Background: a solenoid bolt in the roof of a robot's cargo bay locks a swinging door. The part wanted sits on the door and catches the bolt.

Positions are from the bay's centre plane and the door's back:
- The bolt is 8 mm in diameter and moves sideways, parallel to the door, 40 mm behind its back. Its tip is 7 mm from the centre plane when locked and 17 mm when drawn in.
- The door has two M4 threads level with the bolt, 21.5 and 33.5 mm from the centre plane. It is ABS.
- The bay's roof is 11 mm above the bolt's axis.
- A second door has its own catch beyond the centre plane.
- Someone pulling at the door's edge puts 315 N on the bolt.
- The door may sit a little out of place and must still lock.

Quantity: 80 a year.

A leg that reaches back to the bolt and a foot on the door make an L, so the keeper is cut from 50 x 30 x 5 mm angle in 6063-T6. A slice 18 mm long stays under the roof.

The long leg stands 10 to 15 mm from the centre plane. The locked bolt passes right through it and 3 mm beyond; drawn in, it clears by 2 mm. The hole is 10 mm for the 8 mm bolt. That 1 mm all round takes up a door that hangs slightly off.

Behind the hole 5 mm of metal remain. The 315 N shear two strips of 5 x 5 mm there: 6 MPa. The foot is the tighter place, because the pull acts beside the screws. Levering on its far edge, it loads the nearer screw with about 420 N. The foot therefore points away from the centre plane and runs its full 30 mm. It is drilled 4.5 mm for both screws, then anodised.

The part in CadQuery (millimetres):

```python
"""Lock keeper. y runs back from the door's back; z runs away from the bay's centre plane and starts 10 mm from it; x is upright, with 0 level with the bolt."""

import cadquery as cq

CLEAR = {3: 3.4, 4: 4.5, 5: 5.5, 6: 6.6, 8: 9, 10: 11}
BOLT_D = 8
KEEPER, KEEPER_W, KEEPER_Y, KEEPER_REACH, KEEPER_SCREW_Y = (50, 30, 5), 18, 10, 40, (21.5, 33.5)


def angle_bar(w, h, t, length):
    return (
        cq.Workplane("YZ", origin=(-length / 2, 0, 0))
        .polyline([(0, 0), (w, 0), (w, t), (t, t), (t, h), (0, h)])
        .close()
        .extrude(length)
    )


KEEPER_HOLES = [(0, y - KEEPER_Y) for y in KEEPER_SCREW_Y]

bolt_hole = cq.Workplane("XY").center(0, KEEPER_REACH).circle((BOLT_D + 2) / 2).extrude(KEEPER[2])
screw_holes = cq.Workplane("XZ").pushPoints(KEEPER_HOLES).circle(CLEAR[4] / 2).extrude(-KEEPER[2])

keeper = angle_bar(*KEEPER, KEEPER_W).cut(bolt_hole).cut(screw_holes)

result = keeper
```
